We need one cover that fits both ends of a small air valve. The valve's block has end faces of 44 x 25 mm, each with a 6 mm bore in the middle and an M3 thread, 6 mm deep, 9.5 mm to either side of it.

At the top, a 4 mm stem slides through the cover, and the 6 mm shoulder below it must be held in. When the table above comes down, a nut on the stem stops 5.5 mm above the block.

At the bottom, a coil spring stands on the cover. It is 5.5 mm outside and 4.5 mm inside. Exhaust air has to leave past it, along the axis.

Neither cover sees more than 10 N. The air is dry, and no flakes or rust may get into the bore, where the spool has only 0.01 mm of play. A machine has three valves, so that is 72 covers a year.

One hole does three jobs here, so its size matters most. At 4.3 mm it clears the 4 mm stem, holds back the 6 mm shoulder, and stays inside the spring's 4.5 mm bore, so that the spring stands on metal while the air leaves through its middle. The same plate therefore serves at both ends and can't be mixed up.

It is 30 x 16 mm and 2 mm thick, with two 3.4 mm holes for the M3 screws. A 6 mm long screw then has 4 mm in the block's thread. With the screw's low button head the cover rises 3.7 mm, under the nut's 5.5 mm.

The screw holes let the cover shift 0.2 mm off centre, but the stem has only 0.15 mm around it. So the upper cover is centred on the stem before its screws are tightened, and the stem must then still slide freely over its whole stroke; if it rubs, the spool can stick.

The load is tiny: 10 N in the middle of 19 mm gives 10 x 19 / 4 / 7.8 = 6 MPa beside the hole.

The plate is flat, so it is laser-cut, then tumbled to take off burrs that could reach the spool. Stainless steel stays bare, with no coating to flake.

The part in OpenSCAD (millimetres):

```openscad
// Valve cap.

$fn = 96;

eps = 0.01;

clear_3 = 3.4;
valve_cap_t = 2;
valve_cap_screws = [-9.5, 9.5];

module hole(d, depth) {
    translate([0, 0, -eps])
        cylinder(d = d, h = depth + 2 * eps);
}

// A rectangle with round corners, extruded up.
module pad(size, radius, amount) {
    linear_extrude(amount)
        offset(r = radius)
            square([size[0] - 2 * radius, size[1] - 2 * radius], center = true);
}

// the upper one keeps the spool in; the lower one seats the spring and lets the air out
module valve_cap() {
    difference() {
        pad([30, 16], 2, valve_cap_t);
        hole(4.3, valve_cap_t);
        for (x = valve_cap_screws)
            translate([x, 0, 0])
                hole(clear_3, valve_cap_t);
    }
}

valve_cap();
```
